Please design the lid over a machine's waste-water tank. x is from the centreline, y rearward from the drive axle, z up from the floor.

The tank's top is at z = 992. A rubber lip round its mouth stands at 1,007 when free, on a foot at 998 that bears the lid under suction, and reaches x = ±197, y = −264 to −18; it wants 4 mm of squeeze. Suction of up to 16 kPa pulls on that area, about 1.6 kN. In front, the hood ends at z = 998, 680 wide, its tip at y = −425, but for a finger scoop 20 deep in the middle, by which the lid is lifted. Behind the mouth, side tanks slope up from (y −15, z 994) to (236, 1,122), with filler and breather 5 proud. A console stands at y = 246.

Three friction hinges of 5 N m, at x = 0 and ±140, turn about y = 251, z = 1,165. Their leaves bear on y = 243, each with two M6 screws 36 apart at z = 1,183. It opens 83 degrees and must stay at any angle. Wet, 400 a year.

Suction of 1.6 kN would bend a single skin, so the lid is a closed hollow body in HDPE, rotomoulded with 4 mm walls. That process makes the hollow in one piece and suits 400 a year. But the suction pulls on the underside alone: left flat, it would come down on the seal's foot at 16 kPa and sag some 8 mm more across the 362 x 214 within it, and HDPE creeps. So four hollow ribs are moulded up into the underside, 25 high and 40 wide, at x = ±40 and ±120, from y = −240 to −42; they hold that sag to about 2 mm and leave the lip its flat.

The flat underside lies at z = 1,003, which squeezes the lip by 4 mm. Two moulded feet at x = ±216, y = −205 reach down 11 mm to the tank and set that height. Behind y = −12 the underside slopes up, about 7 mm clear of the side tanks, so the filler cap fits beneath.

The outline carries on the hood's. The top is domed, with a tray sunk 14 mm into it. The back is flat at y = 243 for the hinges, with six countersunk 9 mm holes for M6 rivet nuts, because a 4 mm plastic wall holds no thread. I estimate a weight moment of 12 N m, under the hinges' 15; it is to be weighed.

The model, in CadQuery:

```python
"""Lid."""

import math
import cadquery as cq

SIDES = (1, -1)  # left, right
LID_AXIS_Z = 1165
NOSE_BACK = 100  # the nose's plan is widest here
NOSE_ROWS = [(130, -578, 3.4), (200, -578, 3.4), (300, -574, 3.35), (470, -556, 3.2), (570, -541, 3.1), (700, -513, 2.85), (840, -473, 2.6), (950, -440, 2.4), (1030, -415, 2.27)]  # z, y of the tip, fullness
LID_WALL, LID_LOW, LID_BACK, LID_EDGE = 4, 1003, 243, 10
LID_FEET, LID_FOOT_R = (216, -205), 10  # two feet stand on the recovery tank, and set the height of its seal
LID_RIB_XS, LID_RIB_YS, LID_RIB_W, LID_RIB_H = (-120, -40, 40, 120), (-240, -42), 40, 25  # hollow ribs stiffen the underside against the suction, and end inside the seal's foot
LID_ROWS = [(980, 345, -428), (1240, 306, -402)]  # z, half width, y of the tip
CROWN_R, CROWN_Y, CROWN_Z = 1080, 200, 1224
LID_SIDE = [(-500, LID_LOW), (-12, LID_LOW), (LID_BACK, 1134), (LID_BACK, 1300), (-500, 1300)]
TRAY, TRAY_DEEP = [(-105, -305, 80), (105, -305, 80), (190, 140, 50), (-190, 140, 50)], 14
RIVET_HOLE = 9
RIVET_HEAD = 11
HINGE_XS = (-140, 0, 140)
HINGE_PITCH = 36
WASTE_TOP = 992


def outline(corners, inset=0.0):
    """A wire through corners (u, v) or (u, v, radius), moved inward by inset."""
    spots = [cq.Vector(c[0], c[1]) for c in corners]
    hand = math.copysign(1, sum(a.cross(b).z for a, b in zip(spots, spots[1:] + spots[:1])))
    ends = []
    for k, corner in enumerate(corners):
        come, go = (spots[k] - spots[k - 1]).normalized(), (spots[(k + 1) % len(spots)] - spots[k]).normalized()
        turn = math.atan2(come.cross(go).z, come.dot(go))
        left = cq.Vector(-come.y - go.y, come.x + go.x).normalized()
        tip = spots[k] + left * (hand * inset / math.cos(turn / 2))
        radius = corner[2] - inset * hand * math.copysign(1, turn) if len(corner) > 2 else 0
        back = radius * math.tan(abs(turn) / 2)
        ends.append((tip - come * back, tip + left * math.copysign(radius / math.cos(turn / 2) - radius, turn), tip + go * back) if radius > 0 else (tip,))
    edges = []
    for here, there in zip(ends, ends[1:] + ends[:1]):
        if len(here) == 3:
            edges.append(cq.Edge.makeThreePointArc(*here))
        if (there[0] - here[-1]).Length > 1e-4:
            edges.append(cq.Edge.makeLine(here[-1], there[0]))
    return cq.Wire.assembleEdges(edges)


def draw(work, corners, inset=0.0):
    """An outline on a workplane, ready to extrude or revolve."""
    return work.add(outline(corners, inset).moved(work.plane.location)).toPending()


def ruled_loft(wires):
    return cq.Workplane(obj=cq.Solid.makeLoft(wires, True))


def fair_curve(points):
    return cq.Edge.makeSpline([cq.Vector(*p) for p in points], parameters=list(range(len(points))))


def oval(turn, half, tip, full):
    """A point of the nose's plan, turn degrees round from its tip."""
    s, c = math.sin(math.radians(turn)), math.cos(math.radians(turn))
    r = (abs(s) ** full + abs(c) ** full) ** (-1 / full)
    return half * r * s, NOSE_BACK - (NOSE_BACK - tip) * r * c


def lid_body(inset=0.0):
    def plan(z, half, tip):
        spots = [(*oval(7.5 * k - 90, half - inset, tip + inset, NOSE_ROWS[-1][2]), z) for k in range(25)]
        back = [(way * (half - inset - 14), 360, z) for way in SIDES]
        return cq.Wire.assembleEdges([fair_curve([back[1], *spots, back[0]]), cq.Edge.makeLine(cq.Vector(*back[0]), cq.Vector(*back[1]))])

    def crown(down):
        return cq.Workplane("XY").sphere(CROWN_R - down).rotate((0, 0, 0), (0, 1, 0), 90).translate((0, CROWN_Y, CROWN_Z - CROWN_R))

    side = draw(cq.Workplane("YZ", origin=(-400, 0, 0)), LID_SIDE, inset).extrude(800)
    body = ruled_loft([plan(*row) for row in LID_ROWS]).intersect(side).intersect(crown(inset))
    body = body.edges().fillet(LID_EDGE - inset)

    bank = cq.Plane(origin=(0, -80, 1150), xDir=(1, 0, 0), normal=(0, -0.27, 1))  # the tray's banks rise from here
    tray = ruled_loft([
        outline([(x, y + 80, r) for x, y, r in TRAY], -0.9 * up - 1.35 * inset).moved(bank.location * cq.Location((0, 0, up)))
        for up in (-40, 70)
    ])
    body = body.cut(tray.cut(crown(TRAY_DEEP + inset)))

    half, (front, back) = LID_RIB_W / 2, LID_RIB_YS
    for x in LID_RIB_XS:
        sides = [(x - half, front, 12), (x + half, front, 12), (x + half, back, 12), (x - half, back, 12)]
        rib = ruled_loft([
            outline(sides, 0.09 * up - inset).moved(cq.Location((0, 0, LID_LOW + up)))
            for up in (-5, LID_RIB_H + inset)
        ])  # drafted, to leave the mould
        body = body.cut(rib.faces(">Z").edges().fillet(5 + inset))
    underside = body.faces("<Z").val()
    rims = [edge for wire in underside.innerWires() for edge in wire.Edges()]
    body = body.newObject(rims).fillet(6 - inset)  # where the ribs rise from the underside

    r, high = LID_FOOT_R - inset, LID_LOW - WASTE_TOP + inset
    profile = [(0, inset), (r, inset, 6 - inset), (r + 2, high, 2 + inset), (r + 10, high), (r + 10, high + 1), (0, high + 1)]
    foot = draw(cq.Workplane("XZ"), profile).revolve(360, (0, 0, 0), (0, 1, 0))
    for way in SIDES:
        body = body.union(foot.translate((way * LID_FEET[0], LID_FEET[1], WASTE_TOP)))
    return body


lid = lid_body().cut(lid_body(LID_WALL))

hinge_face = cq.Plane(origin=(0, LID_BACK, LID_AXIS_Z + HINGE_PITCH / 2), xDir=(1, 0, 0), normal=(0, 1, 0))
lid = (
    lid.copyWorkplane(cq.Workplane(hinge_face))
    .pushPoints([(x + way * HINGE_PITCH / 2, 0) for x in HINGE_XS for way in SIDES])
    .cskHole(RIVET_HOLE, RIVET_HEAD, 90, depth=LID_WALL + 2)
)

result = lid
```
